In the two largest joints of a robot arm, a stationary housing holds the outer ring of the output bearing and encloses the gear, and 800 are needed a year. Measured back from the bearing's front face, the bearing is 100 mm across and 13 mm long; a clamp ring grips its front and ends at 2.3 mm; the turning gear output, 85 mm across, runs from 13.5 to 30 mm; and at 53 mm the housing meets a flat rim with a 98 mm pilot, 3.5 mm long, that carries an O-ring of 1.5 mm cord. Twelve M5 screws, evenly spaced on 111 mm, pass through the whole stack, eight of them into the arm, whose bore is 123 mm; the bearing passes on a tilting moment of up to 210 N m, and the gear's grease must stay inside.

Two seats must be true to each other, the bearing's and the pilot's, and all else is round. So it is turned from 6061 tube, drilled in a jig and anodised.

The outside is 122 mm, which leaves 0.5 mm all round in the arm. The housing starts 2.5 mm behind the bearing's front face, 0.2 mm short of the clamp ring, so the ring always presses on the bearing first. At 6 kN a screw the ring dishes until its rim touches the housing too, and the bearing still takes about half the force. The seat is 100 mm wide and ends on a lip 4 mm thick. The lip's bore of 88 mm clears the turning output by 1.5 mm.

Behind the lip the bore is 98 mm, for the pilot. At its end a step 1.2 mm deep takes the O-ring and squeezes it by a fifth.

The wall is 12 mm thick because the twelve 5.5 mm holes run through it. Tilting at 210 N m loads the worst of the eight arm screws by 4 × 210 / (8 × 0.111) = 950 N, well below the 6 kN it is tightened to.

The part in FreeCAD (millimetres):

```python
"""Output housing L."""

import FreeCAD as App
import Part
from FreeCAD import Vector

EDGE = 0.3
CLEAR = 5.5
SPIGOT = 2.5  # length of the pilots
SHIM = 0.2
BOLTS = 8
STACK_SCREWS = 4

od, bolt_circle, register, cord = 122, 111, 98, 1.5
roller, roller_pitch = (70, 100, 13), 84
disc, spline, cup = 7, 85, 31.8
spigots = 3.5

race = -roller[2]
spline_top = race - disc
boss_foot = spline_top - cup
sensor_hub = boss_foot - SHIM
sensor_top = sensor_hub + SPIGOT
rim_top = sensor_top - spigots


def broken(profile, edge=EDGE):
    """The profile with a chamfer on each square outside corner."""
    points = [Vector(r, 0, z) for r, z in profile]
    out = []
    for a, p, b in zip(points[-1:] + points, points, points[1:] + points[:1]):
        into, away = (p - a).normalize(), (b - p).normalize()
        cut = into.cross(away).y < -0.99
        out += [p - into * edge, p + away * edge] if cut else [p]
    return out


seat = roller[1] / 2
lip = max(roller_pitch / 2 + 2, spline / 2 + 0.5)
bore = register / 2
gland = rim_top + 0.8 * cord
profile = broken([
    (seat, -SPIGOT), (seat, race), (lip, race), (lip, race - 4), (bore, race - 4), (bore, gland),
    (bore + 1.35 * cord, gland), (bore + 1.35 * cord, rim_top), (od / 2, rim_top), (od / 2, -SPIGOT),
])
housing = Part.Face(Part.makePolygon(profile + profile[:1])).revolve(Vector(0, 0, 0), Vector(0, 0, 1), 360)

# Stack and module screws
count = BOLTS + STACK_SCREWS
hole = Part.makeCylinder(CLEAR / 2, -SPIGOT - rim_top + 2, Vector(bolt_circle / 2, 0, rim_top - 1))
holes = [hole.rotated(Vector(0, 0, 0), Vector(0, 0, 1), 360 * n / count) for n in range(count)]

result = housing.cut(holes)
Part.show(result)
```
